A lead screw drives the drawer of a plate sealer. This block carries the screw's nut, hangs under the drawer's tray, stops the drawer at its outer end and signals both ends of travel. 300 a year.

Datum: the screw's axis is x 0, z 0; the block's front face is y 0, with y to the rear.

- Tray: 6 mm plate, underside at z 37.
- Rails: two under the tray, moving with it, at x 22 to 34 on each side and z 29 to 37. They end at y 7, so the block hangs between them.
- Nut: barrel 10.2 mm, pushed in from the rear; flange 22 mm, with four M3 threads on a 16 mm circle.
- Stop: the front face meets a fixed deck edge that covers z 14 to 24. Nothing in front of the face may rise above z 14.
- Two inductive switches, 8 mm across, face the block from x +49 at z 0. They see any metal within 2 mm. With the drawer in, one sits at y 9; with it out, the other sits at y 1.

The drive gives 39 N at most. Walls stand at x ±51, the base at z −30, and the motor's plate at y 25 with the drawer in.

Nut seat, stop and switch flag can all be one flat outline, so I laser-cut the block from 10 mm aluminium 6061-T6, drill and tap it, and anodise it.

The body is 40 mm wide and runs from z −14 to the tray at +37. An arm 14 mm high reaches right to x 48, 1 mm from the switches, and stands out 3 mm above and below their 8 mm faces.

The nut sits in a 10.4 mm bore with four 3.4 mm holes round it. Its M3 screws go in from the front, and their heads end below z 11, so they pass under the deck.

Two M4 threads in the top edge take screws through the tray. The 10 mm thickness leaves 3 mm of metal on each side of them. It also gives the joint a lever against tipping: the drive's 39 N, 37 mm below the tray, pulls the two screws with 39 × 37 / 5 = 289 N in all, well within what M4 holds.

The model, in build123d:

```python
"""Nut block, drawn lying on its rear face: y here is the brief's z, and z here runs forward, so that the brief's y is 10 - z."""

from build123d import *

THICK = 10
PITCH = {3: 0.5, 4: 0.7, 5: 0.8, 8: 1, 10: 1}  # M8 and M10 are fine threads
CLEAR = {3: 3.4, 4: 4.5, 5: 5.5}
DECK_Z = 60
RAIL_H = 13
TRAY_W = 96
TRAY_Z = DECK_Z + THICK + RAIL_H
LEAD_Z = 46
NUT_BLOCK_W = 40
NUT_BLOCK_SCREW_X = (-12, 12)
FLAG_H = 14
NUT_HOLES = 16
NUT_BARREL = 10.2
X, Y, Z = Vector(1, 0, 0), Vector(0, 1, 0), Vector(0, 0, 1)
ORIGIN = [(0, 0)]
HIGH = (Align.CENTER, Align.CENTER, Align.MAX)


def on(x, y, z, out=Z, along=None):
    """A place whose z axis points along out."""
    return Location(Plane((x, y, z), x_dir=along or (Y if abs(out.X) else X), z_dir=out))


def ring(d, start=0):
    return [tuple(Vector(d / 2, 0).rotate(Axis.Z, start + 90 * k))[:2] for k in range(4)]


def slab(w, h, t, r=0, at=(0, 0), z=0, mode=Mode.ADD):
    """A rectangle with corners of radius r, extruded up from z."""
    with BuildSketch(Plane((*at, z))) as outline:
        RectangleRounded(w, h, r) if r else Rectangle(w, h)
    extrude(outline.sketch, t, mode=mode)


def holes(d, points):
    """Through holes along z."""
    with Locations(*points):
        Cylinder(d / 2, 500, mode=Mode.SUBTRACT)


def bores(d, depth, places):
    with Locations(*places):
        Cylinder(d / 2, depth, align=HIGH, mode=Mode.SUBTRACT)


def taps(m, depth, places):
    """Blind threads, with the tap drill three pitches deeper."""
    bores(m, depth, places)
    bores(m - PITCH[m], depth + 3 * PITCH[m], places)


top, below = TRAY_Z - LEAD_Z, 14
with BuildPart() as block:
    slab(NUT_BLOCK_W, top + below, THICK, at=(0, (top - below) / 2))
    slab(TRAY_W / 2, FLAG_H, THICK, at=(TRAY_W / 4, 0))  # flag for the switches
    holes(NUT_BARREL + 0.2, ORIGIN)
    holes(CLEAR[3], ring(NUT_HOLES))
    taps(4, 12, [on(x, top, THICK / 2, Y) for x in NUT_BLOCK_SCREW_X])

result = block.part
```
